Two electrical boxes stand one above the other beside a generator, held between a pair of posts; design the left one. Its datum is the foot of its rear edge, on the face against the boxes. The upper box bolts on with M8 at 30 and 90 mm forward, at heights of 739 and 1,084 mm; the lower one at 65 and 100 mm forward, at 214 and 614 mm. The post stands on a 6 mm foot plate on the base rail, whose top ends 135 mm forward of the datum. The boxes weigh about 60 kg together, and transport adds 0.8 g in the forward or rearward direction. 300 left posts are needed a year.

The boxes need a flat face, and the transport load acts along its width. I therefore make the post an angle: a web 122 mm wide against the boxes, with a 27 mm flange folded away from them along the front edge. The flange stiffens that edge and leaves the bolt heads free.

Half the boxes' weight at 0.8 g is 235 N. At about 650 mm above the foot it gives 153 N m. The web alone, 3 x 122 mm, sees about 21 MPa, so 3 mm S235 is ample.

The post is 1,114 mm high, 30 mm above its top bolts. Eight 9 mm holes are laser-cut before folding. The 122 mm width stays 13 mm inside the edge of the rail.

The part in build123d (millimetres):

```python
"""Left post."""

from functools import cache
from build123d import *

BEND_R = {0.3: 0.3, 1: 1.5, 1.5: 2, 2: 2.5, 3: 4, 4: 5, 5: 6.5, 6: 8, 10: 15}  # inside radius by sheet thickness
CLEAR = {3: 3.4, 4: 4.5, 5: 5.5, 6: 6.6, 8: 9, 10: 11, 12: 13.5, 16: 17.5}
SKID_H = 200
CABINET_BACK = -490
POST_T = 3
POST_FRONT = -612
POST_FLANGE = 27
POST_TOP = 1320
POST_FOOT_T = 6
CONTROL_BOLTS = [(y, z) for y in (-520, -580) for z in (945, 1290)]
POWER_BOLTS = [(y, z) for y in (-555, -590) for z in (420, 820)]
ADD = Mode.ADD
CUT = Mode.SUBTRACT
X = Vector(1, 0, 0)
Z = Vector(0, 0, 1)


def outline(corners):
    """A polygon; a third number rounds that corner."""
    with BuildSketch() as sketch:
        Polygon(*[c[:2] for c in corners], align=None)
        for u, v, r in (c for c in corners if len(c) > 2):
            fillet(sketch.vertices().sort_by_distance((u, v, 0))[0], r)
    return sketch.sketch


def beside(points, t):
    """The line that runs t to the left of points."""
    left = [Z.cross(Vector(*b) - Vector(*a)).normalized() for a, b in zip(points, points[1:])]
    steps = [(m + n) * (t / (1 + m.dot(n))) for m, n in zip([left[0], *left], [*left, left[-1]])]
    return [(u + s.X, v + s.Y) for (u, v), s in zip(points, steps)]


def folded(points, t):
    """Section of a bent sheet: one face runs through points, the metal lies to its left."""
    face, back = list(points), beside(points, t)
    for k in range(1, len(points) - 1):
        a, b, c = (Vector(*p) for p in points[k - 1:k + 2])
        outer = (b - a).cross(c - b).Z > 0
        face[k], back[k] = (*face[k], BEND_R[t] + t * outer), (*back[k], BEND_R[t] + t * (not outer))
    return outline(face + back[::-1])


def shaped(section):
    return outline(section) if isinstance(section, list) else section


def along_z(section, z0, z1, mode=ADD):
    """Extrudes a section drawn in (x, y)."""
    extrude(Plane.XY.offset(z0) * shaped(section), z1 - z0, dir=Z, mode=mode)


def bosses(d, places, way, length, mode=ADD):
    add([Solid.make_cylinder(d / 2, length, Plane(p, z_dir=way)) for p in places], mode=mode)


def holes(d, places, way, depth):
    bosses(d, places, way, depth, CUT)


POST_Z = SKID_H + POST_FOOT_T


@cache
def make_post():
    """The left post, from the foot of its rear edge on the face that takes the boxes."""
    front = POST_FRONT - CABINET_BACK
    with BuildPart() as part:
        along_z(folded([(-POST_FLANGE, front), (0, front), (0, 0)], POST_T), 0, POST_TOP - POST_Z)
        holes(CLEAR[8], [(0, y - CABINET_BACK, z - POST_Z) for y, z in CONTROL_BOLTS + POWER_BOLTS], -X, POST_T)
    return part.part


result = make_post()
```
